- Outer cloth of a padded vest back that also wraps the chest and carries the belt; worn in hot work with stray sparks.
- Datum: spine at the waist; distances run along the inner face of the mesh, 7 mm beneath the middle of this cloth.
- Beneath it: 6 mm foam on a 0.5 mm mesh.
- Over the air holes: a 2 mm plastic plate with matching holes, under air mesh with 5 mm openings.
- The body turns forward from 112 mm out. The back is upright below the waist and leans 9 degrees above.
- The chest ends stop in front, 8 mm apart, each 485 mm round from the spine. Each is held by an 87 × 78 mm hook field centred 432 mm out and 87 mm up, pulled with up to 190 N.
- Shoulder hook fields, 40 × 38 mm, are centred 129 mm out and 496 mm up, tilted 16 degrees.
- Belt buckles sit 345 mm out, 93 mm down.
- Air holes in the foam: 12 mm, in columns at 0, ±20 and ±40 mm. Rows are every 20 mm from -70 to 50 and from 130 to 170 mm; the row at 50 lacks its outer two.
- 300 a year.

The chest ends carry 190 N each, so I run back, chest cuffs, belt wings and shoulders in one piece, with no seam across the pull. Along the mesh it measures about 970 mm by 730 mm. The cloth lies 7 mm further out and turns 180 degrees to each chest end, which takes π × 7 = 22 mm more on each side, so the flat blank must be about 1,013 mm wide. Over nape and shoulders it needs about 15 mm more height. Flame-retardant cotton of 320 g/m² answers the sparks only where it is whole, so this cloth runs unbroken over the foam's 48 air holes. With 12 mm holes of its own in line with them, it would let a spark that passes the air mesh reach the foam and the mesh at the wearer's back. The price is that the back breathes only through the weave. Laser cutting suits 300 a year, since it cuts this outline without a tool.

One flat piece cannot turn round the flanks and follow the waist as well. Narrow darts therefore run in from the edge at the waist and at the armhole. They are 2.8 mm wide, but the armhole's opens to about 12 mm at the edge. They end 110 mm from the spine, just inside the line where the body turns, so wing, cuff and shoulder can each curl on their own.

The wings run on to 369 mm, past the buckles. Each hook field is stitched through the foam to this cloth: 81 × 72 mm boxes with crosses on the cuffs, and 34 × 32 mm ones on the shoulders.

The part in FreeCAD (millimetres):

```python
"""Back shell, in its worn shape.

The origin is the spine at the waist, on the inner face of the mesh: X to the wearer's right, Y up the leaning back, Z off the wearer.
Patterns are measured on that face, so the flat blank here is shorter than the cloth to cut: each bend round the wearer takes more.
"""

import math
import FreeCAD as App
import Part
from FreeCAD import Vector

CLOTH = 1  # flame-retardant cotton of 320 g/m2 with its interfacing
LINING = 0.5  # spacer mesh
FOAM = 6  # EVA
PAD = LINING + FOAM + CLOTH
TAPE = 1  # webbing, binding, reflective tape and each half of a hook-and-loop fastener
LAP = PAD + 2 * TAPE  # from one padded panel to the next one that laps over it
STITCH_W, STITCH_DEEP = 0.8, 0.3  # the dent that a row of stitches pulls into the cloth; the thread is left out
STITCH_IN = 3
WAIST_Y, WAIST_Z = 108, 1130  # the hollow of the back
BACK_LEAN, HOLLOW_R = 9, 14
NAPE_V, NAPE_R, NAPE_TURN = 276, 50, 62
SHOULDER_TOP = (125, -12, 1480)  # a point under the shoulder pad
SHOULDER_SLOPE, SHOULDER_FALL = 16.5, 28  # outward, forward
CREST_R = 55
ARMHOLE_U, ARMHOLE_V, HEM_V = 131, 205, -176
ARMHOLE_SKEW, ARMHOLE_R, ARMHOLE_TURN = 25, 24, 45  # the edge above the armhole's dart turns in to meet the cuff
DART_U, DART, ARMHOLE_DART = 110, 2.8, (7.5, 2)  # darts at waist and armhole are butted, zigzagged over and held by the binding
SHOULDER_HALF = [(146, 286, 200), (168, 365, 200), (184, 530, 22), (100, 558, 22), (80, 470, 150), (78, 336, 72)]
CHEST_DEPTH = 242  # inside the vest
BREAST_U, BREAST_R, BREAST_TURN = 12, 150, 17
CHEST_GRIP_U = (13, 100)
CHEST_GRIP_V = (48, 126)
SHOULDER_GRIP = (40, 38)
CORNER_U, CORNER_R, CORNER_TURN = 112, 34, 78
CHEST_FLANK_R, CHEST_FLANK_TURN, CHEST_CORNER_R = 260, 20, 42
CHEST_CUFF_V = (38, 136)
CHEST_CUFF_GAP = 8
BELT_FLANK_R, BELT_FLANK_TURN, BELT_CORNER_R, BELT_CORNER_TURN, BELT_NOSE = 240, 22, 36, 37, 71
RUN = 8  # the straight between two rolls
SHOULDER_BUCKLE_U, SHOULDER_BUCKLE_RUN = 120, 46  # across the crest, and down from it


def sin(degrees):
    return math.sin(math.radians(degrees))


def cos(degrees):
    return math.cos(math.radians(degrees))


def tan(degrees):
    return math.tan(math.radians(degrees))


UP = Vector(0, 0, 1)


def pos(offset):
    return App.Placement(offset, App.Rotation())


def plane(origin, x_dir, z_dir):
    return App.Placement(origin, App.Rotation(x_dir, z_dir.cross(x_dir), z_dir, "ZXY"))


def spline(points):
    curve = Part.BSplineCurve()
    curve.interpolate(Points=points, Parameters=[k / (len(points) - 1) for k in range(len(points))])
    return curve.toShape()


class Facet:
    """A flat stretch of the shape in which a piece is worn, with the rolled bends that lead on from it.
    The first facet is given by a plane and stands for the whole form. Patterns have u across, v up and heights off the wearer."""

    def __init__(self, place):
        self.place, self.frame, self.rolls, self.bend = place, App.Placement(), [], None

    def roll(self, at, way, radius, angle, side=0, span=(-math.inf, math.inf)):
        """Rolls on from the flat point at, toward way: round the wearer if the radius is positive.
        side keeps the bend to one half of the pattern, and span to what lies between two darts."""
        facet = Facet(self.place)
        facet.bend = Roll(self.frame, at, Vector(way).normalize(), radius, abs(radius) * math.radians(angle), side, span, facet)
        facet.frame = facet.bend.frame_at(facet.bend.length)
        self.rolls.append(facet.bend)
        return facet

    def onto(self, target, radius, side=0):
        """Rolls on until it lies in that plane."""
        target = (self.place * self.frame).inverse() * target
        out = target.Rotation.multVec(UP)
        way = Vector(out.x, out.y, 0).normalize() * math.copysign(1, radius)
        angle = math.degrees(out.getAngle(UP))
        corner = out.dot(target.Base) / out.dot(way)
        return self.roll(way * (corner - abs(radius) * tan(angle / 2)), way, radius, angle, side)

    def then(self, straight, radius, angle):
        """Runs straight on, and rolls again."""
        return self.roll(self.past(straight), self.bend.way, radius, angle)

    def past(self, straight=0):
        """The flat point so far past the bend that leads here."""
        return self.bend.start + self.bend.way * (self.bend.length + straight)

    def plane(self, height=0):
        return self.place * self.frame * pos(UP * height)


class Roll:
    """A rolled bend: it begins at start, runs toward way and takes up length of the flat."""

    def __init__(self, frame, start, way, radius, length, side, span, following):
        self.frame, self.start, self.way, self.radius, self.length = frame, start, way, radius, length
        self.side, self.span, self.next = side, span, following

    def along(self, point):
        return (point - self.start).dot(self.way)

    def takes(self, point, run=0):
        return self.along(point) > run and self.side * point.x >= 0 and self.span[0] < point.y < self.span[1]

    def frame_at(self, run):
        turn = App.Placement(Vector(), App.Rotation(UP.cross(self.way), math.degrees(run / self.radius)))
        return self.frame * pos(self.start - UP * self.radius) * turn * pos(UP * self.radius - self.start - self.way * run)

    def point(self, point):
        run, reach = self.along(point), self.radius + point.z
        turn = run / self.radius
        return point + self.way * (reach * math.sin(turn) - run) + UP * (reach * (math.cos(turn) - 1))

    def trace(self, edge, height):
        """Points along a flat edge, rolled at that height: two if it lies across the bend, three if it runs square through."""
        first, last = edge.ParameterRange
        start, end = edge.firstVertex().Point, edge.lastVertex().Point
        run = abs((end - start).dot(self.way))
        straight = isinstance(edge.Curve, Part.Line)
        if straight and run < 1e-6:
            steps = 1
        elif straight and (end - start).Length - run < 1e-9:
            steps = 2
        else:
            steps = 2 * math.ceil(4 + 12 * run / abs(self.radius))
        between = [edge.valueAt(first + (last - first) * k / steps) for k in range(1, steps)]
        return [self.point(Vector(p.x, p.y, height)) for p in (start, *between, end)]

    def curve(self, edge, height):
        points = self.trace(edge, height)
        if len(points) == 2:
            return Part.makeLine(*points)
        if len(points) == 3:
            return Part.Arc(*points).toShape()
        return spline(points)

    def face(self, face):
        """A face of the flat piece, rolled."""
        heights = [corner.Z for corner in face.Vertexes]
        low, high = min(heights), max(heights)
        if high - low > 1e-6:
            foot = [edge for edge in face.Edges if all(abs(corner.Z - low) < 1e-6 for corner in edge.Vertexes)][0]
            return Part.makeRuledSurface(self.curve(foot, low), self.curve(foot, high))
        across = UP.cross(self.way)
        runs = (-0.2, self.length / 2, self.length + 0.2)
        ends = [self.point(self.start + self.way * run + UP * low) for run in runs]
        drum = Part.Arc(*[end - across * 1000 for end in ends]).toShape().extrude(across * 2000)
        # the outline is seen square to the middle of the bend, and cut through the drum from its axis outward
        centre = self.start - UP * self.radius
        out = ends[1] - centre
        normal = Vector(out).normalize()
        prisms = []
        for wire in sorted(face.Wires, key=lambda wire: -wire.BoundBox.DiagonalLength):
            edges = []
            for edge in wire.Edges:
                points = [p - normal * (p - centre).dot(normal) for p in self.trace(edge, low)]
                edges.append(spline(points) if len(points) > 3 else Part.makeLine(points[0], points[-1]))
            prisms.append(Part.Face(Part.Wire(Part.sortEdges(edges)[0])).extrude(out * 2))
        patch = drum.common(prisms[0])
        for hole in prisms[1:]:
            patch = patch.cut(hole)
        return patch


def parted(faces, bend, run):
    """The faces before and beyond a line across a bend."""
    line = App.Placement(bend.start + bend.way * run, App.Rotation(UP, math.degrees(math.atan2(bend.way.y, bend.way.x))))
    half = Part.makeBox(2000, 2000, 200, Vector(0, -1000, -100)).transformed(line.toMatrix())
    before, beyond = [], []
    for face in faces:
        box = face.transformed(line.inverse().toMatrix()).BoundBox
        parts = [face]
        if box.XMin < -1e-4 and box.XMax > 1e-4:
            parts = face.cut(half).Faces + face.common(half).Faces
        taken = [bend.takes(part.CenterOfMass, run) for part in parts]
        for part, goes in zip(parts if any(taken) else [face], taken):
            (beyond if goes else before).append(part)
    return before, beyond


def bent(faces, facet):
    result = []
    for bend in facet.rolls:
        faces, beyond = parted(faces, bend, 0)
        rolled, beyond = parted(beyond, bend, bend.length)
        for face in rolled:
            result += bend.face(face).transformed(bend.frame.toMatrix()).Faces
        result += bent(beyond, bend.next)
    return result + [face.transformed(facet.frame.toMatrix()) for face in faces]


def worn(blank, form):
    """The flat piece bent to a form."""
    skin = Part.makeCompound(bent(blank.Faces, form))
    skin.sewShape(1e-3)
    return Part.makeSolid(skin.Shells[0])


def both(half):
    """A symmetric pattern from its half."""
    return [*half, *((-u, v, radius) for u, v, radius in reversed(half))]


def oblong(us, vs, radius=0):
    (u0, u1), (v0, v1) = sorted(us), sorted(vs)
    return [(u0, v0, radius), (u1, v0, radius), (u1, v1, radius), (u0, v1, radius)]


def centred(size):
    return -size / 2, size / 2


def strip(start, end, width):
    """The pattern of a straight length of tape."""
    start, end = Vector(*start), Vector(*end)
    half = UP.cross(end - start).normalize() * (width / 2)
    return [(corner.x, corner.y, 0) for corner in (start - half, end - half, end + half, start + half)]


def rim(pattern):
    """The lines and arcs of a pattern, in order."""
    points, turns = [Vector(u, v, 0) for u, v, _ in pattern], []
    for k, (point, (_, _, radius)) in enumerate(zip(points, pattern)):
        if not radius:
            turns.append((point, None, point))
            continue
        back, on = (points[k - 1] - point).normalize(), (points[(k + 1) % len(points)] - point).normalize()
        half = back.getAngle(on) / 2
        reach, sag = radius / math.tan(half), radius * (1 / math.sin(half) - 1)
        turns.append((point + back * reach, point + (back + on).normalize() * sag, point + on * reach))
    edges = []
    for (first, middle, last), following in zip(turns, turns[1:] + turns[:1]):
        if middle is not None:
            edges.append(Part.Arc(first, middle, last).toShape())
        edges.append(Part.makeLine(last, following[0]))
    return edges


def outline(pattern):
    return Part.Face(Part.Wire(rim(pattern)))


def box_stitch(us, vs):
    a, b, c, d = ((u, v) for u, v, _ in oblong(us, vs))
    return [[a, b, c, d, a, c], [b, d]]


def tack(start, way, length, width):
    """The box and cross on a strap's lap, from start along way."""
    seams = box_stitch((STITCH_IN, length - STITCH_IN), centred(width - 2 * STITCH_IN))
    return [[tuple(start + way * run + UP.cross(way) * side)[:2] for run, side in seam] for seam in seams]


def layer(pattern, form, height, thickness, seams):
    """One layer of cloth, foam or sheet: cut to its pattern, stitched, and bent to its form at a height off the wearer."""
    blank = outline(pattern).translated(UP * height).extrude(UP * thickness)
    stitches = [outline(strip(*stitch, STITCH_W)) for seam in seams for stitch in zip(seam, seam[1:])]
    dents = stitches[0].multiFuse(stitches[1:]).removeSplitter().translated(UP * (height + thickness - STITCH_DEEP))
    blank = blank.cut([dent.extrude(UP * thickness) for dent in dents.Faces])
    return worn(blank, form)


def shell(pattern, form, seams):
    return layer(pattern, form, LINING + FOAM, CLOTH, seams)


RIGHT, LEFT = -1, 1
SIDES = (RIGHT, LEFT)
WAIST = Vector(0, WAIST_Y, WAIST_Z)
BACK_OUT = Vector(0, cos(BACK_LEAN), -sin(BACK_LEAN))
BACK_PLANE = plane(WAIST, Vector(-1, 0, 0), BACK_OUT)
LOIN_PLANE = plane(WAIST, Vector(-1, 0, 0), Vector(0, 1, 0))
FRONT_PLANE = plane(WAIST - BACK_OUT * CHEST_DEPTH, Vector(1, 0, 0), BACK_OUT * -1)
TOP_PLANE = {side: App.Placement(Vector(side * SHOULDER_TOP[0], *SHOULDER_TOP[1:]),
                                 App.Rotation(UP, Vector(side * tan(SHOULDER_SLOPE), -tan(SHOULDER_FALL), 1)))
             for side in SIDES}
FRONT = Facet(FRONT_PLANE)
BREAST = {side: FRONT.roll(Vector(side * BREAST_U, 0, 0), Vector(side, 0, 0), BREAST_R, BREAST_TURN) for side in SIDES}
BACK = Facet(BACK_PLANE)
LOIN = BACK.onto(LOIN_PLANE, -HOLLOW_R)
NAPE = BACK.roll(Vector(0, NAPE_V, 0), Vector(0, 1, 0), NAPE_R, NAPE_TURN)
CREST = {side: NAPE.onto(TOP_PLANE[side], CREST_R, -side) for side in SIDES}
for side in (LEFT, RIGHT):
    corner, outward = Vector(-side * CORNER_U, 0, 0), Vector(-side, 0, 0)
    CHEST_SIDE = BACK.roll(corner, outward, CORNER_R, CORNER_TURN, span=(0, ARMHOLE_V))
    CHEST_FLANK = CHEST_SIDE.then(RUN, CHEST_FLANK_R, CHEST_FLANK_TURN)
    CHEST_BREAST = CHEST_FLANK.onto(BREAST[side].plane(LAP), CHEST_CORNER_R)
    CHEST_END = CHEST_BREAST.onto(FRONT.plane(LAP), BREAST_R + LAP).past(BREAST_U - CHEST_CUFF_GAP / 2).x
    WING_SIDE = LOIN.roll(corner, outward, CORNER_R, CORNER_TURN)
    WING_FLANK = WING_SIDE.then(RUN, BELT_FLANK_R, BELT_FLANK_TURN)
    WING_NOSE = WING_FLANK.then(2 * RUN, BELT_CORNER_R, BELT_CORNER_TURN)
for side in SIDES:
    BACK.roll(Vector(-side * CORNER_U, ARMHOLE_V, 0), Vector(-side * cos(ARMHOLE_SKEW), -sin(ARMHOLE_SKEW), 0),
              ARMHOLE_R, ARMHOLE_TURN, span=(ARMHOLE_V, NAPE_V))
CHEST_LEVEL_U = CHEST_SIDE.past(60).x  # from here on the cuff's edges run level
CHEST_CUFF_HALF = [(ARMHOLE_U + 2, CHEST_CUFF_V[0] + 4, 36), (CHEST_LEVEL_U, CHEST_CUFF_V[0], 200), (CHEST_END, CHEST_CUFF_V[0], 15),
                   (CHEST_END, CHEST_CUFF_V[1], 15), (CHEST_LEVEL_U, CHEST_CUFF_V[1], 200), (ARMHOLE_U + 1, CHEST_CUFF_V[1] + 6, 38)]
WING_END = WING_NOSE.past(BELT_NOSE).x
WING_HALF = [(128, HEM_V, 80), (215, -146, 200), (WING_END, -143, 42), (WING_END, -27, 42), (235, -31, 150), (ARMHOLE_U + 2, -58, 26)]


def back_pattern(dart):
    """Wings, chest cuffs and shoulders in one, with darts of that width."""
    def notch(v, below=0, above=0):
        return [(ARMHOLE_U, v - dart / 2 - below, 0), (DART_U, v - dart / 2, 0), (DART_U, v + dart / 2, 0), (ARMHOLE_U, v + dart / 2 + above, 0)]

    return both([*WING_HALF, *notch(0), *CHEST_CUFF_HALF, *notch(ARMHOLE_V, *ARMHOLE_DART), *SHOULDER_HALF])


CREST_WAY = CREST[RIGHT].bend.way
CREST_END = Vector(SHOULDER_BUCKLE_U, (CREST[RIGHT].past().dot(CREST_WAY) - SHOULDER_BUCKLE_U * CREST_WAY.x) / CREST_WAY.y, 0)


def make_back_shell():
    """Each hook field on the lining is box-stitched through the foam to this shell, which takes its pull.
    It is whole over the foam's air holes, so that it stops sparks there."""
    cuff = (CHEST_END + CHEST_CUFF_GAP / 2 - CHEST_GRIP_U[1] + STITCH_IN, CHEST_END + CHEST_CUFF_GAP / 2 - CHEST_GRIP_U[0] - STITCH_IN)
    seams = [*box_stitch(cuff, (CHEST_GRIP_V[0] + STITCH_IN, CHEST_GRIP_V[1] - STITCH_IN)),
             *tack(CREST_END + CREST_WAY * (SHOULDER_BUCKLE_RUN - SHOULDER_GRIP[0] + RUN), CREST_WAY, *SHOULDER_GRIP)]
    return shell(back_pattern(DART), BACK, [[(side * u, v) for u, v in seam] for side in SIDES for seam in seams])


result = make_back_shell()
Part.show(result)
```
